The hinged front of a 400 A fuse switch carries three fuse links at 67 mm centres, pulls them from their contacts by hand and shuts the switch to IP20, with up to 102 W of heat behind it; 20,000 a year. Up and forward from the hinge axis, the housing has, in pockets 100 mm either side of the middle, 4.2 mm wide at the floor and 5.6 mm at the rim, a 10 mm pivot, a 6 mm rest pin (11 up, 24.7 back), a peg (32 to 36.3 up, 7 to 12 forward) and, in each side wall above them, a vent (141.7 up, 7.4 forward); its rim is 21 forward, the screwed-on fuse carriers seat 41 forward, three 42 mm wide windows slide down 13, a 100 x 85 mm monitor lies 55 forward, and the housing's two seal eyes, 3 mm thick, 86 either side of the middle and 192 up, pass through the front to 63 forward. It stops at 70 degrees, lifts off 8 mm only there, stays shut without links, and survives 250 N at the stop on a handle 259 up and 58.5 forward.

Hinge hooks, handle and front are one moulding in PA6-GF30 V0, stiff enough for the pull and springy enough for catches. The front is 2.5 mm thick and the sides 2.4 mm.

Each arm, 3.5 mm thick at its rear edge and 5 mm at the rim, ends in an open hook on its pivot. A round heel runs along the rest pin and a curved slot follows the peg, so the hook cannot leave during the stroke. At 70 degrees a nose meets the peg, and the hook is free to lift. Each peg then takes 250 x 265.5 / (2 x 34.15) = 972 N; this is to be tested on mouldings.

Without links nothing grips the cover, so two side tongues click into the vents.

The handle is a bar 17.4 mm across its ribs, cored from behind so that it has no thick lump to sink. Two cross ribs and twelve bosses carry the fuse carriers. Beds in the front guide the windows, and slots and pierced roses in the sides let heat out.

The model, in build123d:

```python
"""Cover, lying on its back: x across from the middle, y up, z forward. The hinge axis is at y = -115, z = 72."""

from math import asin, cos, degrees, hypot, radians, sin, tan
from build123d import *

ADD = Mode.ADD
CUT = Mode.SUBTRACT
ASIDE = Mode.PRIVATE
SIDES = (-1, 1)
DRAFT, WALL, PLAY = 0.6, 2.5, 0.2
HALF, PITCH, MID = 105, 67, 137
POLES = (-PITCH, 0, PITCH)
LUG_SPAN = 62
LUG_T = 2.5
LUG_Y = (LUG_SPAN + LUG_T) / 2
LUG_ROOM = 26
BACK = 19
RIM = 93
FLOOR = 40
PIVOT_Y = -115
PIVOT_Z = 72
PIVOT_D = 10
VENT_Z = [38.8 + 5.8 * n for n in range(8)]
VENT_Y = (8.2, 26.7, 42.8)
CHEEK_X = (94.8, 97.9)
PEG_Y = (32, 36.3)
PEG_Z = (7, 12)
LIFT = 8
QUADRANT_R = PEG_Y[0] - LIFT - 0.3
SEAL_X = 86
SEAL_Y = 77
COVER_X, COVER_IN, FRONT, COVER_BACK = 104.5, 102.1, 127, 96.5
GRIP_Y, GRIP_Z, GRIP_D, GRIP_CORE, GRIP_PITCH, GRIP_RIBS, GRIP_BORE = 144, 130.5, 17.4, 14.5, 5.7, 28, 5.5
RECESS_X, RECESS_Y, RECESS_TOP = 82.6, 99.3, 134.5  # the back wall ends under the bar
FLUTE_Z, FLUTE_W, VENT_TOP, ROSES, ROSE = [98.5 + 4.9 * n for n in range(6)], 2.4, -61, ((108, 89), (108, -53.5)), (1.6, 3.9, 1.4)
ARM_X, ARM_R, ARM_TOP, HOOK_LIP, OPEN = (98.25, 101.75), 9, -48, 2.5, 70
STAY_R, STAY_NOSE, STAY_RELIEF = 66.4, 16, ((3, 38), (7.5, 27), (19, 50), (33, 74), (8, 195))  # radii and angles of the slot, from the nose round its end
CLICK_X, CLICK_Y, CLICK_Z, CLICK_W, CLICK_TIP = (101.1, 102.4), VENT_Y[1], VENT_Z[-1], 9, 103.5
PANE_HALF = 21
PANE_Y = (-88.5, 61)
PANE_Z = 124.8
TAB_Y = 66
TAB_R = 6
SIGHT, SILL, SEAT_BACK = 18.5, -85, PANE_Z - WALL
PANE_ENTRY = 20
PANE_HOOKS = (18, -54)
PANE_HOOK_L = 6
CARRIER_Z = (110.1, 113.1)
CARRIER_RIBS = (56, -48.6)
FUSE_ENTRY = 15
CARRIER_SCREWS = [(-22.5, -38.2), (11.5, -38.2), (-22.5, 38.2), (22.5, 38.2)]
PAWL_X = (17.5, 21)
PAWL_Z = 114.5
LEAD_X = 33.5
LEAD_Y = -40
LEAD_SLOT = (13, 8)
BOX_SCREWS = [(s * x, y) for s in SIDES for x, y in ((33.5, -14.5), (40.5, -71))]


def pad(xs, ys, zs, mode=ADD, along="z", draft=DRAFT):
    """A drafted block. Its sizes hold at the first value along z (or y), and it tapers toward the second."""
    start, end = zs if along == "z" else ys
    if along == "z":
        plane, across = Plane((sum(xs) / 2, sum(ys) / 2, start), (1, 0, 0), (0, 0, end - start)), ys
    else:
        plane, across = Plane((sum(xs) / 2, start, sum(zs) / 2), (1, 0, 0), (0, end - start, 0)), zs
    return extrude(Face.make_rect(abs(xs[1] - xs[0]), abs(across[1] - across[0]), plane), abs(end - start), taper=draft, mode=mode)


def block(xs, ys, zs, mode=ADD):
    return pad(xs, ys, zs, mode, draft=0)


def posts(places, d, zs, mode=ADD, draft=DRAFT):
    """Drafted round bosses or holes along z."""
    feet = [Face(Wire.make_circle(d / 2, Plane((x, y, zs[0]), z_dir=(0, 0, zs[1] - zs[0])))) for x, y in places]
    return extrude(feet, abs(zs[1] - zs[0]), taper=draft, mode=mode)


def about(middle, width):
    return middle - width / 2, middle + width / 2


def outline(*corners):
    """A face through corners; four numbers are an arc, through the first two to the last two."""
    edges, here = [], corners[0]
    for to in (*corners[1:], corners[0]):
        edges.append(Edge.make_line(here, to) if len(to) == 2 else Edge.make_three_point_arc(here, to[:2], to[2:]))
        here = to[-2:]
    face = Face(Wire(edges))
    return face if face.normal_at().Z > 0 else -face


def disc(x, y, d):
    return Pos(x, y) * Face(Wire.make_circle(d / 2))


def polar(r, angle):
    """(z, y) of a point round the cover's pivot."""
    return PIVOT_Z + r * sin(radians(angle)), PIVOT_Y + r * cos(radians(angle))


def twin(*corners):
    """A face that is symmetric about x = 0, from its right half."""
    return outline(*corners, *[(-x, y) for x, y in reversed(corners) if x])


def raised(shape, zs, mode=ADD, draft=0):
    """A plan outline extruded from one z to another."""
    return extrude(Pos(Z=zs[0]) * shape, zs[1] - zs[0], taper=draft, mode=mode)


def across(profile, xs, mode=ADD):
    """A side profile (z, y) extruded from one x to another."""
    return extrude(Plane.ZY.offset(-xs[0]) * profile, abs(xs[1] - xs[0]), dir=(1 if xs[1] > xs[0] else -1, 0, 0), mode=mode)


def flanked(profile, xs, zs):
    """A side profile between two drafted flanks."""
    return across(profile, (-2 * HALF, 2 * HALF), ASIDE) & pad(xs, (-2 * MID, 2 * MID), zs, ASIDE)


def pane_outline(grow, bottom=PANE_Y[0]):
    half, top, r = PANE_HALF + grow, PANE_Y[1] + grow, TAB_R + grow
    shoulder = (r * cos(radians(15)), TAB_Y + r * sin(radians(15)))
    foot = shoulder[0] + (shoulder[1] - top) * tan(radians(15))
    return outline((-half, bottom), (half, bottom), (half, top), (foot, top), shoulder, (0, TAB_Y + r, -shoulder[0], shoulder[1]), (-foot, top), (-half, top))


def sight_openings():
    """What a window shows: two funnels over the lugs and the opening below them."""
    with BuildSketch() as holes:
        add(twin((7.5, 28.3), (5.5, 31), (5.5, 40), (17, 51.5)))
        add(twin((7.5, -40), (5.5, -37), (5.5, -24), (11, -14.5), (SIGHT, -14.5), (SIGHT, 26)))
        add(twin((SIGHT, SILL), (SIGHT, -50)))
        with Locations([(s * (SIGHT - 1.7), 31) for s in SIDES]):
            Rectangle(3.4, 5)
        with Locations([(0, y - PANE_ENTRY) for y in PANE_HOOKS]):  # the window's hooks enter here
            Rectangle(2 * SIGHT + 2.8, PANE_HOOK_L + 0.8)
    return holes.sketch


def sectors(inner, outer, spoke):
    with BuildSketch() as ring:
        Circle(outer)
        Circle(inner, mode=CUT)
        with PolarLocations(outer / 2, 3, start_angle=30):
            Rectangle(outer + 1, spoke, mode=CUT)
    return ring.sketch


def flutes(top):
    """The flutes of the cover's side up to top, in (z, y); their lower ends follow its bottom."""
    with BuildSketch() as slots:
        for z, bottom in zip(FLUTE_Z, (-91, -90.6, -90, -89.2, -88, -86.5)):
            with Locations((z, (top + bottom) / 2)):
                SlotOverall(top - bottom, FLUTE_W, rotation=90)
        with Locations(ROSES[1]):
            Circle(7, mode=CUT)
    return slots.sketch


def cover_openings():
    with BuildSketch() as holes:
        add(flutes(ARM_TOP - 0.5))  # they run on beside the rose and core out the hinge arm's root
        for place in ROSES:
            add(Pos(place) * sectors(*ROSE))
    return holes.sketch


def arm_vents(mode=CUT):
    """The lower rose and the upper ends of four vents pierce the root of the hinge arm; elsewhere the arm closes them from inside"""
    with BuildSketch(mode=ASIDE) as slots:
        with Locations([(z, VENT_TOP - 5) for z in FLUTE_Z[1:-1]]):
            SlotOverall(10, FLUTE_W, rotation=90)
        add(Pos(ROSES[1]) * sectors(*ROSE))
    return across(slots.sketch, (COVER_X, CHEEK_X[1] - 1.2), mode)


def cover_room():
    """The hollow of the cover's right half."""
    room = outline((90, -92.4), (112, -90, FRONT - WALL, -86.7), (FRONT - WALL, PANE_Y[1]), (130, 88, 133.6, 114), (133, 125.9), (90, 126.5))
    hump = outline((140, 93), (131.6, 99.2), (117, 108.6, COVER_BACK, 113.2), (85, 113.4), (85, 150), (140, 150))
    return flanked(room, (-5, COVER_IN), (90, 140)) - flanked(hump, (-9, RECESS_X + WALL), (140, 85))


def hinge_arm():
    """Open hook, kept on its pivot by the rest pin and by the peg in the curved slot. Fully open, the stay's nose hangs on the peg; only there the hook lifts off, upward"""
    opened = lambda z, y: tuple((Pos(PIVOT_Z, PIVOT_Y) * Rot(Z=OPEN) * Pos(z, y)).position)[:2]
    seat, neck = PIVOT_D / 2 + 0.15, PEG_Z[1] + 1.2
    inner, here, slot = hypot(PEG_Z[0], PEG_Y[0]) - 0.3, Pos(PEG_Z[0], PEG_Y[1]), []
    stay = [(RIM, ARM_TOP), (PIVOT_Z, ARM_TOP - 0.4), polar(STAY_R, -20) + polar(STAY_R, -45), polar(61, -60), polar(53.5, -81),
            opened(PEG_Z[0] - STAY_NOSE, PEG_Y[0]), opened(PEG_Z[0], PEG_Y[0]), opened(PEG_Z[0], PEG_Y[1])]
    for r, angle in STAY_RELIEF:
        middle, here = [here * Pos(r) * Rot(Z=-a) * Pos(-r) for a in (angle / 2, angle)]
        slot.append(opened(middle.position.X, middle.position.Y) + opened(here.position.X, here.position.Y))
    slot += [polar(inner, -2), polar(inner, -20) + polar(inner, degrees(asin(neck / inner)) - OPEN)]
    quadrant = [opened(neck, QUADRANT_R), polar(QUADRANT_R, -OPEN), polar(QUADRANT_R, -90) + polar(QUADRANT_R, -108)]
    hook = [opened(-ARM_R, -HOOK_LIP), opened(-seat, -HOOK_LIP), opened(-seat, 0), opened(0, seat) + opened(seat, 0), opened(seat + 0.5, 1 - ARM_R), opened(23, 1 - ARM_R)]
    return outline(*stay, *slot, *quadrant, *hook, (RIM + 5, -93.6), (112, -91.2), (FRONT - 2.4, -87.8), (FRONT - 2.4, ARM_TOP + 0.6))


def click_tongue():
    """Clicks into a vent of the base's side wall, and keeps the cover shut while its bays are empty"""
    (inner, outer), ramp = CLICK_X, CLICK_TIP - CLICK_X[1]
    profile = outline((inner - 0.5, FRONT - 1), (inner, CLICK_Z - 2), (CLICK_TIP - 1.8, CLICK_Z - 2), (CLICK_TIP, CLICK_Z - 0.2), (CLICK_TIP, CLICK_Z + 0.2),
                      (outer, CLICK_Z + 0.2 + ramp), (outer, FRONT - 1))
    return extrude(Plane.XZ * profile, MID, both=True, mode=ASIDE) & pad((0, MID), about(CLICK_Y, CLICK_W), (FRONT, FLOOR), ASIDE)


def grip_profile():
    """Half of the ribbed bar, as (x, radius)."""
    rib = lambda x, width, left, right: [(x - width / 2, left), (x - width / 2 + 0.3, GRIP_D / 2), (x + width / 2 - 0.3, GRIP_D / 2), (x + width / 2, right)]
    core, neck = GRIP_CORE / 2, 5
    middle = [p for n in range(GRIP_RIBS // 2) for p in rib((n + 0.5) * GRIP_PITCH, 3.1, core, core)]
    ends = rib(83.9, 4, core, neck) + rib(90.4, 3.3, neck, neck) + rib(96.7, 3.3, neck, neck)
    return outline((0, 0), (0, core), *middle, *ends, (101.1, neck), (101.4, GRIP_D / 2), (HALF, GRIP_D / 2), (HALF, 0))


def grip_pockets(mode=CUT):
    """Core the bar on both sides of a web of its full depth"""
    feet = [Pos(n * GRIP_PITCH, GRIP_Y + s * 2.7, GRIP_Z - 8) * Face.make_rect(2.8, 2.8) for n in range(GRIP_RIBS // 2 + 1) for s in SIDES]
    return extrude(feet, 12.2, taper=DRAFT, mode=mode)


inside = FRONT - WALL
with BuildPart() as cover:
    # right half: body, finger recess, hollow, pockets between the cheeks that carry the bar
    across(outline((RIM, -94.7), (112, -92.5, FRONT, PANE_Y[0]), (FRONT, PANE_Y[1]), (134.7, 100, 138.9, 142.5), (122.2, 142.5), (111, 133, COVER_BACK, 129),
                   (COVER_BACK, 53), (RIM, 52.8)), (0, COVER_X))
    add(flanked(outline((135.5, RECESS_Y), (118, 111, 102, 115.2), (99.9, 116.3, 99, 118.5), (99, 160), (145, 160), (145, RECESS_Y - 1)), (-5, RECESS_X), (145, 90)), mode=CUT)
    pad((-5, RECESS_X + 0.4), (128.5, 160), (90, GRIP_Z), CUT)
    block((0, RECESS_X - 2.6), (128, RECESS_TOP), (COVER_BACK, COVER_BACK + WALL))
    add(cover_room(), mode=CUT)
    add(flanked(outline((137, 112), (135.6, 126, 131.5, 139), (131.5, 150), (145, 150), (145, 112)), (85.3, 101.9), (145, 125)), mode=CUT)
    add(flanked(outline((90, 128.4), (132.2, 129), (128.8, 139), (128.8, 150), (90, 150)), (85, COVER_IN + 0.1), (90, 135)), mode=CUT)
    bevels = [Plane.XZ.offset(-y) * outline((COVER_X + 1, z - size - 1), (COVER_X + 1, z + 1), (COVER_X - size - 1, z + 1))
              for y, z, size in ((-95, FRONT, 2.2), (PANE_Y[1], FRONT, 2.2), (82, 131.5, -0.2))]
    loft(bevels, ruled=True, mode=CUT)
    # ribbed bar, cored from behind and from its end
    revolve(Pos(0, GRIP_Y, GRIP_Z) * grip_profile(), Axis((0, GRIP_Y, GRIP_Z), (1, 0, 0)))
    grip_pockets()
    across(Pos(GRIP_Z, GRIP_Y) * sectors(4.2, 6.9, 1.4), (HALF, HALF - 1.8), CUT)
    extrude(Plane.ZY.offset(-HALF) * disc(GRIP_Z, GRIP_Y, GRIP_BORE), HALF - RECESS_X - 1, taper=DRAFT, mode=CUT)
    # side: flutes, vents and two break-outs for leads
    across(flutes(51), (COVER_X, COVER_X - 1.2), CUT)
    for place in ROSES:
        across(disc(*place, 14.6), (COVER_X - 1.3, HALF))
        across(disc(*place, 10), (HALF, COVER_X - 1.1), CUT)
    across(cover_openings(), (HALF, COVER_X - 2.9), CUT)
    add(across(hinge_arm(), (CHEEK_X[0], HALF), ASIDE) & pad(ARM_X, (-MID, 0), (BACK, FRONT), ASIDE, draft=-DRAFT))
    arm_vents()
    add(click_tongue())
    pad(about(SEAL_X, 3.4), (SEAL_Y - 4.6, SEAL_Y + 7), (135, inside), CUT)
    # ribs, bosses and lead slots
    for y in CARRIER_RIBS:
        pad((-1, COVER_IN + 0.5), about(y, 2), (inside, CARRIER_Z[1]))
    screws = [p for p in BOX_SCREWS if p[0] > 0]
    posts(screws, 8, (inside, inside - 4))
    posts(screws, 4, (FRONT, inside - 4), CUT, 0)
    with BuildSketch(Plane.XY.offset(inside)):
        with Locations((LEAD_X, LEAD_Y)):
            SlotOverall(*LEAD_SLOT, rotation=90)
    extrude(amount=WALL, mode=CUT)
    split(bisect_by=Plane.YZ)
    mirror(about=Plane.YZ)
    # window beds
    for x in POLES:
        raised(Pos(x) * pane_outline(2.6, SILL - 2.6), (SEAT_BACK, inside + 0.7))
        posts([(x, TAB_Y)], 2 * TAB_R + 6, (FRONT + 0.8, SEAT_BACK))
        raised(Pos(x) * pane_outline(PLAY, -100), (PANE_Z, 135), CUT, -DRAFT)
        raised(Pos(x) * sight_openings(), (SEAT_BACK, PANE_Z), CUT)
        for y in about(0, 2 * LUG_Y):  # room for the highest lugs
            block(about(x, LUG_ROOM), (y - (2 if y < 0 else 4.5), y + FUSE_ENTRY + 4), (SEAT_BACK, SEAT_BACK + 0.8), CUT)
        block((x + PAWL_X[0] - 1, x + PAWL_X[1] + 9), about(CARRIER_RIBS[1], 3), (CARRIER_Z[1], PAWL_Z + 0.5), CUT)  # the pawl passes the rib
    bosses = [(pole + x, y) for pole in POLES for x, y in CARRIER_SCREWS]
    posts(bosses, 7.6, (inside, CARRIER_Z[1]))
    posts(bosses, 2.9, (CARRIER_Z[1], SEAT_BACK + 1.5), CUT)
    # seat of the locking accessory behind the right window
    block((PITCH + 9, PITCH + 16), (-76, -49), (SEAT_BACK, PANE_Z - PLAY))
    posts([(PITCH + 12.5, -60.5)], 4.6, (SEAT_BACK, PANE_Z), CUT, 0)
    # break-out for the padlock accessory
    across(outline((127.2, 65), (131.1, 83.5), (134, 83.5), (134, 65)), about(-29, 2.4), CUT)

result = cover.part
```
